- Job: a float shut inside each shoulder of a pool robot's hollow handle. The pair holds the handle upright under water.
- Lift needed: at least 3 N each, down to 4 m.
- Datum: the handle's swing axis at the middle plane; x forward, y across, z up, in mm.
- Room: y 89 to 196. In side view the hollow is bounded by a front wall leaning from x 18 at the floor to x 14 at the roof, a rounded corner of about 42 radius between these two, a roof falling from x −68, z 265 to x 14, z 247, a rear wall at x −80, a floor at z 204.5, and a slope from x −80, z 230 down to the floor at x −44.
- Entry: from the side, before a cap closes the hollow.
- Neighbour: the cap has a peg, about 8 across, at x −25, z 232, which reaches in to y 182 and must hold the float.
- One shape should serve right and left. 50,000 a year, always wet.

Lift is volume, so the float fills the side view of the hollow with a little clearance. Its section is about 3,800 mm² and its length 104 mm: 0.39 litres, or 3.8 N of lift before its own small weight.

Closed-cell polypropylene foam of about 45 g per litre keeps that lift when wet. It weighs 0.2 N, and the 0.4 bar at 4 m squeezes it by only a few per cent, where it could lose 15% and still lift 3 N. The float is moulded to shape in a closed mould, since the sloping roof and rounded corners would take several cuts from block. It narrows by 1° from the middle towards both ends, which frees it from the mould and eases it into the handle.

It lies from y 90 to y 194. A hole 8 mm across and 12 mm deep takes the cap's peg with a light press, and the foam gives way enough to grip it. The same hole is in both ends, so one float fits either shoulder.

CAD program (CadQuery, mm):

```python
"""Handle float, drawn about its own middle, which lies at y 142 in the handle; x and z are the handle's."""

import math
import cadquery as cq

FLOAT_SIDE = [(16.5, 205, 3), (12.5, 245, 36), (-67, 263, 3), (-78, 245, 20), (-77.5, 231, 3), (-42, 205, 3)]
FLOAT_LENGTH = 104
FLOAT_PEG = (-25, 232)


def outline(corners):
    """The sketch inside corners (u, v, radius)."""
    points = [(u, v) for u, v, _ in corners]
    sketch = cq.Sketch().polygon(points + points[:1])
    for u, v, radius in corners:
        sketch = sketch.vertices(cq.selectors.NearestToPointSelector((u, v, 0))).fillet(radius).reset()
    return sketch


def post(at, way, d, length, draft):
    """A round boss, pin or core pin of diameter d at its root."""
    return cq.Solid.makeCone(d / 2, d / 2 - length * math.tan(math.radians(draft)), length, cq.Vector(*at), cq.Vector(*way))


def make_handle_float():
    section = outline(FLOAT_SIDE)
    half = cq.Workplane("XZ").placeSketch(section).extrude(FLOAT_LENGTH / 2, taper=1)
    half = half.cut(cq.Workplane(obj=post((FLOAT_PEG[0], -FLOAT_LENGTH / 2, FLOAT_PEG[1]), (0, 1, 0), 8, 12, 1)))      # for the cap's peg
    return half.mirror("XZ", union=True)


result = make_handle_float()
```
